A wheel and a pinion, joined as one gear, turn on this fixed post in a tape feeder's drive. Measure rearward from the back of the 1 mm stainless plate that holds the post in a reamed 2.0 mm hole. The gear is nitrided steel with a 4.0 mm bore and lies between 0.1 and 2.8 mm. Its rear end has a recess 5.5 mm across and 0.5 mm deep. Nothing else keeps the gear from sliding off. At 3.1 mm the sprocket's disc sweeps past. On the plate's other side the motor's flat face covers the hole. With the motor stalled at 20 N·mm, the wheel's teeth take 20 / 5 = 4 N at 2.2 mm, and the pinion's 40 / 5 = 8 N at 0.8 mm. The gear runs at up to 225 rpm, in short steps, lightly greased. One per feeder, 4,000 a year.

The motor covers the front of the hole, so no nut or rivet head fits there. The post is pressed in instead: its seat is 2.03 mm in diameter and 1 mm long, and ends flush with the plate.

It is turned from CuAl10 bronze in one chucking, which keeps seat and journal in line. Bronze runs well against the gear's nitrided bore, so no bush is needed.

The journal is 3.96 mm across, for 0.04 mm of running play. Its shoulder stops against the plate. At the rear a head of 5.2 x 0.45 mm lies in the gear's recess and keeps the gear on, with 0.15 mm of end play in all. The head ends level with the gear, 0.3 mm from the sprocket.

The seat is the weakest section. Adding both tooth forces as if parallel gives (4 x 2.2 + 8 x 0.8) / 0.82 mm³ = 19 MPa, which is low for this bronze.

The part in CadQuery (millimetres):

```python
"""First post. z = 0 is the back of the feeder's frame, and z runs toward the front.

The plate that holds the post lies from z = 7.5 to 8.5, so the brief's distances count back from z = 7.5.
"""

import cadquery as cq

BACK = 2  # back wall; the tape runs in front of it
TAPE = 8
LANE = TAPE + 0.5  # tape track 8.5
FACE = BACK + LANE
WEB = FACE - 2  # inside of the frame's face
RUN = 0.04
PIN_PRESS = 0.03
REAR_GEARS = 4.7
GEAR_PLATE_T = 1
GEAR_PLATE_W = WEB - GEAR_PLATE_T
GEAR_POST_D = 4
GEAR_POST_HEAD = (5.2, 0.5)
FIRST_POST_SEAT_D = 2


def turning(section):
    """A section of (radius, z) corners revolved about z."""
    return cq.Workplane("XZ").polyline(section).close().revolve(360, (0, 0), (0, 1))


def stud(d, end):
    """The section of a shank that stands in the gear plate."""
    r = d / 2
    return [(r, GEAR_PLATE_W), (r, end - 0.2 * r), (0.8 * r, end), (0, end)]


seat_d = FIRST_POST_SEAT_D + PIN_PRESS
end = WEB

head, under, r = GEAR_POST_HEAD[0] / 2, REAR_GEARS + GEAR_POST_HEAD[1] - 0.05, (GEAR_POST_D - RUN) / 2

result = turning([(0, REAR_GEARS), (head, REAR_GEARS), (head, under), (r, under), (r, GEAR_PLATE_W), *stud(seat_d, end)])
```
